- Joins a side brush to its spindle under a floor robot, and is the spindle's lower bearing. Dust and damp reach it.
- Heights above the floor:
  - sleeve of the base, ABS: mouth at z 13.5, in a flat roof and chamfered 0.3 (8.0 across); bore 7.4, narrowing slightly upward; greased
  - steel spindle, 3 across, knurled: lower end at z 12
  - brush: square hole 6.2, corners 0.7, seat at z 6.8, top at z 11.7; held by a 2.3 × 6 tapping screw from below, through 1.4 of its floor
- Turns at 147 rpm. Torque up to 6 mN m; an obstacle can push it up with the robot's whole weight, 6 N.
- The user changes brushes with a screwdriver.
- 400,000 a year (two per robot).

I want the brush's screw to carry no torque, so the lower end is a 6 mm square that keys the brush, with a chamfered tip to find the hole. The screw only holds it on, in a 1.84 pilot.

Acetal runs well on ABS with a little grease and takes the screw again after a brush change. It is moulded in one piece.

Above the square comes a flange 11.1 across and 1.3 thick. It fills most of the gap between brush and sleeve and stops 0.2 short of the sleeve's mouth. A push from below lands on it: 6 N on about 46 mm² is 0.13 MPa. It also covers the bearing against dust.

The journal above is 7.1 across and 4.4 long, with 0.3 play in the sleeve, since a brush doesn't need precision. A hole of 2.92, 5.7 deep, is pressed on to the spindle.

CAD program (CadQuery, mm):

```python
"""Brush stub."""

from math import radians, tan
import cadquery as cq

FINE = 0.6
SPINDLE_D = 3
TIGHT = 0.08
PLAY = 0.2
LEAD_IN = 0.3
PILOT_D = 1.84
RECESS_Z = 13.5
SLEEVE_BORE_D = 7.4
STUB_Z = 6.8
STUB_SQUARE = 6
SPINDLE_Z = 12


def turned(points):
    """An outline of (radius, z) turned about the upright."""
    return cq.Workplane("XZ").polyline(points).close().revolve(360, (0, 0, 0), (0, 1, 0))


def cored(d, mouth, end, angle=FINE):
    """The side of a cored hole, from the lead-in at its mouth to the middle of its floor."""
    r, way = d / 2, 1 if end > mouth else -1
    return [(r + LEAD_IN, mouth), (r, mouth + way * LEAD_IN), (r - abs(end - mouth) * tan(radians(angle)), end), (0, end)]


def blind(d, mouth, end, angle=FINE):
    return turned([(0, mouth), *cored(d, mouth, end, angle)])


def make_brush_stub():
    """The spindle's lower journal and thrust flange, and the square that the brush is screwed on to."""
    flange, journal = RECESS_Z - PLAY, SLEEVE_BORE_D / 2 - 0.15
    top = flange + 4.4
    square = cq.Sketch().rect(STUB_SQUARE, STUB_SQUARE).vertices().fillet(0.6)
    stub = (
        cq.Workplane(cq.Plane(origin=(0, 0, SPINDLE_Z), xDir=(1, 0, 0), normal=(0, 0, -1)))
        .placeSketch(square)
        .extrude(SPINDLE_Z - STUB_Z, taper=FINE)
    )
    stub = stub.edges(cq.selectors.BoxSelector((-5, -5, STUB_Z - 0.1), (5, 5, STUB_Z + 0.1), boundingbox=True)).chamfer(0.4)
    return (
        stub
        .union(turned([(0, SPINDLE_Z), (journal + 2, SPINDLE_Z), (journal + 2, flange), (journal, flange), (journal - 0.05, top - 0.4), (journal - 0.4, top), (0, top)]))
        .cut(blind(SPINDLE_D - TIGHT, top, SPINDLE_Z, 0))
        .cut(blind(PILOT_D, STUB_Z, SPINDLE_Z))
    )


result = make_brush_stub()
```
